A fitter bolts the robot's shoulder down, and later reaches its motor plugs, through an opening in the casting's sloping rear face. It needs a removable lid that keeps dust and fingers out.

The face is milled flat. Measure u up the slope from its lower edge and v from the middle. The opening runs from u 12.5 to 141.5. It is 122 mm wide above u 56 and narrows to 48 mm at its lower end. The casting's face is 146 mm wide and extends to u 170. Its lower corners are cut off along a line from u 0, v 30 to u 48, v 72. Nothing bears on the lid except a hand. The lid moves with the arm and mustn't rattle. The cells are dry, and we need 400 a year.

With no load but a hand, a flat sheet is enough: 2 mm of 5052 aluminium, laser cut and painted to match the casting.

Its outline follows the face and stays inside it, 155 mm up the slope and 144 mm wide with the lower corners cut. That covers the opening with a border of about 11 mm at the sides. The screws go in that border, at v ±67.5 along the sides.

There are ten M3 screws, no more than about 60 mm apart, so the thin sheet stays down on the face and doesn't buzz when the arm moves. The 3.4 mm holes have at least 2.8 mm of metal to the edge. I add no gasket, since the cell is dry.

The model, in FreeCAD:

```python
"""Shoulder lid, one of the arm's three flat aluminium lids."""

import FreeCAD as App
import Part
from FreeCAD import Vector

CLEARANCE = 3.4  # M3


def both_v(points):
    return [*points, *[(u, -v) for u, v in reversed(points) if v]]


LID_THICK = 2
LID = both_v([(156, 72), (49, 72), (1, 30)])
LID_SCREWS = both_v([(147, 23), (147, 67.5), (99, 67.5), (53, 67.5), (7, 29)])

r = 3

outline = Part.makePolygon([Vector(x, y, 0) for x, y in LID + LID[:1]])
lid = Part.Face(outline).extrude(Vector(0, 0, LID_THICK))
corners = [e for e in lid.Edges if abs(e.CenterOfMass.z - LID_THICK / 2) < 0.01]
lid = lid.makeFillet(r, corners)

holes = [Part.makeCylinder(CLEARANCE / 2, LID_THICK + 2, Vector(x, y, -1)) for x, y in LID_SCREWS]
result = lid.cut(holes)
Part.show(result)
```
